Core and coils of a 166 kg transformer are clamped at the top, and hoisted, by a pair of these, front and rear. That makes 6,000 a year. Datum: the core's middle at the upper yoke's lower edge; x along the core, y outward, z up.

- **Yoke with liner:** face y 52, x ±198, z 0 to 66. M10 bolts at x ±206 and M6 bolts in 8 mm sleeves at x ±82.5, all z 33, pull 3.3 kN each.
- **Coil jacks:** M8 screws at y 89, 23 either side of x 0 and ±165. Spring discs of 23 diameter push up at z 0 with 670 N each. A fault may add 1.2 kN a coil.
- **Tie rods:** M10 at x ±265, y 78, pulling down 1.7 kN each; they also earth the clamp.
- **Hoist:** two hooks a clamp, 166 × 9.81/4 × 2, about 815 N each with a snatch.
- **Room:** x ±297, and z up to 104 under a screen's side ledges.

An angle of 4 mm S235 presses the yoke, holds the jacks down and gives the hoist a grip. It is punched, bent and painted, with the tie rods' seats left bare for earthing.

- **Flange:** 50 wide, level with the yoke's lower edge. The jacks' discs reach 48.5 from the back, so they sit wholly on it.
- **Thickness:** a coil's two jacks, with a fault's 1.2 kN, push 35 from the web's middle. Over one coil's 165, that is 2,540 × 35/(165 × 4²/6) = 202 MPa, against a yield of 235; 3 mm would yield. The fault load is still to be tested.
- **Web:** 80 high. It lies flat on 58 of the yoke's 66, pressed with 13,200/(58 × 396) = 0.6 MPa.
- **Lifting holes:** 25 in diameter at x ±242, z 48. They start 31.5 beyond the yoke's ends, so a hook passes through. Above each remain 19.5 of steel, which see 815/(2 × 4 × 19.5) = 5 MPa.
- **Length:** 576, to reach the tie rods.

The part in FreeCAD (millimetres):

```python
"""Upper clamp. An angle with the lifting holes: its back on y = 0, the seat of the jacks' spring discs on z = 0.
Outward is -y here, and the core's middle lies at y = 52."""

import math
import FreeCAD as App
import Part
from FreeCAD import Vector

both = (-1, 1)
leg_w, stack, leg_pitch = 66, 102, 165
core_w = 2 * leg_pitch + leg_w
phase_x = (-leg_pitch, 0, leg_pitch)  # phases 3, 2, 1
stick_x = 23
clamp_l = 576
clamp_t = 4
clamp_flange = 50
upper_clamp_h = 80
liner_t = 1
clamp_y = stack / 2 + liner_t
flange_y = 78
rod_x = 265
bolt_sleeve_d = 14
bolt_sleeve_play = 1
end_bolt_x, yoke_bolt_x, bolt_rise = (core_w + bolt_sleeve_d) / 2 + bolt_sleeve_play, leg_pitch / 2, leg_w / 2  # all four bolts lie on the yoke's middle line
yoke_hole = 9  # the sheets beside it run at 1.84 T over a few millimetres
lift_hole, lift_x, lift_z = 25, 242, 48
m8_hole = 9
m10_hole = 11
clamp_bolt_holes = [(d, s * x, bolt_rise) for s in both for d, x in ((m10_hole, end_bolt_x), (yoke_hole, yoke_bolt_x))]
jack_y = 89
jack_x = [x + s * stick_x for x in phase_x for s in both]


def bent(x, flange, height, t, r):
    """The section at x of an angle of thickness t, bent to the inside radius r."""
    def at(y, z):
        return Vector(x, y, z)

    def middle(radius):
        """The middle of the bend's arc of this radius."""
        return at(-c + radius * math.sqrt(0.5), c - radius * math.sqrt(0.5))

    c = r + t  # the bend's centre lies this far from both outer faces
    edges = [
        Part.LineSegment(at(-flange, 0), at(-c, 0)),
        Part.Arc(at(-c, 0), middle(r + t), at(0, c)),
        Part.LineSegment(at(0, c), at(0, height)),
        Part.LineSegment(at(0, height), at(-t, height)),
        Part.LineSegment(at(-t, height), at(-t, c)),
        Part.Arc(at(-t, c), middle(r), at(-c, t)),
        Part.LineSegment(at(-c, t), at(-flange, t)),
        Part.LineSegment(at(-flange, t), at(-flange, 0)),
    ]
    return Part.Face(Part.Wire([e.toShape() for e in edges]))


clamp = bent(-clamp_l / 2, clamp_flange, upper_clamp_h, clamp_t, clamp_t).extrude(Vector(clamp_l, 0, 0))

holes = []
for d, x, z in clamp_bolt_holes + [(lift_hole, s * lift_x, lift_z) for s in both]:
    holes.append(Part.makeCylinder(d / 2, clamp_t, Vector(x, 0, z), Vector(0, -1, 0)))
for s in both:
    holes.append(Part.makeCylinder(m10_hole / 2, clamp_t, Vector(s * rod_x, clamp_y - flange_y, 0)))
for x in jack_x:
    holes.append(Part.makeCylinder(m8_hole / 2, clamp_t, Vector(x, clamp_y - jack_y, 0)))

result = clamp.cut(holes)
Part.show(result)
```
